Four long screws hold a motor's aluminium rear housing, body and front flange together, 20,000 screws a year. Measured from the face under the head, each passes a 5.5 mm hole through 5.5 mm of cast lug, then a 6.5 mm channel, and meets an M5 steel thread from 169.7 to 176.7 mm; the hole ends at 177.5 mm. Beside the head, a round barrel wall stands 5.2 mm from the screw's centre. Tightening to 5 N m gives 5 kN, which rises to 8 kN as the aluminium grows when hot, and the heads are exposed to damp air.

At 8 kN the M5 thread, with 14.2 mm² of stress area, carries 563 MPa. Class 8.8 yields at 640, which is too close once tightening twist is added, so the screw is 23MnB4 hardened to class 10.9.

At 20,000 a year it is headed cold from wire and the thread is rolled. Rolling raises M5 from a 4.5 mm shank, so the whole length stays slim. It stretches about 0.26 mm at 5 kN, and slight settling in the joint costs little clamping force.

The length of 176 mm fills 6.3 mm of the thread and stops 1.5 mm short of the hole's end. Hot load under the head is 8,000 N on 40 mm², or 200 MPa, which is high for a casting. The head is therefore 9 mm across, about as wide as the barrel allows, with 0.7 mm to spare. It is 3.2 mm high with a 3 mm hexagon socket. Blackening alone would soon let the heads rust in damp air, so the screw gets a black zinc-flake coating, which brings no hydrogen into the hardened steel. The coating's friction must be chosen so that 5 N m still gives 5 kN.

CAD program (build123d, mm):

```python
"""Tie screw."""

import math
from build123d import *

LEAD_IN = 0.5
TIE_HEAD_D, TIE_HEAD_H, TIE_HEAD_R, TIE_KEY, TIE_KEY_DEPTH = 9, 3.2, 1.6, 3, 2
TIE_L = 176
TIE_SHANK = 4.5
TIE_THREAD_L = 14


def outline(points, plane=Plane.XY):
    """A sketch through (x, y) or (x, y, corner radius) points."""
    corners = [p[:2] for p in points]
    if sum(a[0] * b[1] - a[1] * b[0] for a, b in zip(corners, corners[1:] + corners[:1])) < 0:
        corners.reverse()
    with BuildSketch(plane) as sketch:
        Polygon(*corners, align=None)
        for x, y, radius in (p for p in points if len(p) == 3):
            fillet(sketch.vertices().sort_by_distance((x, y, 0))[0], radius)
    return sketch.sketch


def section(points):
    return outline(points, Plane.XZ)


def journal(d, start, end, chamfer=LEAD_IN):
    """A shaft step with a chamfered start."""
    return [(d / 2 - chamfer, start), (d / 2, start + math.copysign(chamfer, end - start)), (d / 2, end)]


with BuildPart() as screw:
    revolve(section([(0, -TIE_L), *journal(5, -TIE_L, TIE_THREAD_L - TIE_L, 0.6), (TIE_SHANK / 2, TIE_THREAD_L - TIE_L), (TIE_SHANK / 2, 0, 0.3),
                     (TIE_HEAD_D / 2, 0), (TIE_HEAD_D / 2, TIE_HEAD_H, TIE_HEAD_R), (0, TIE_HEAD_H)]), Axis.Z)
    with BuildSketch(Plane.XY.offset(TIE_HEAD_H)):
        RegularPolygon(TIE_KEY / 2, 6, major_radius=False)
    extrude(amount=-TIE_KEY_DEPTH, mode=Mode.SUBTRACT)

result = screw.part
```
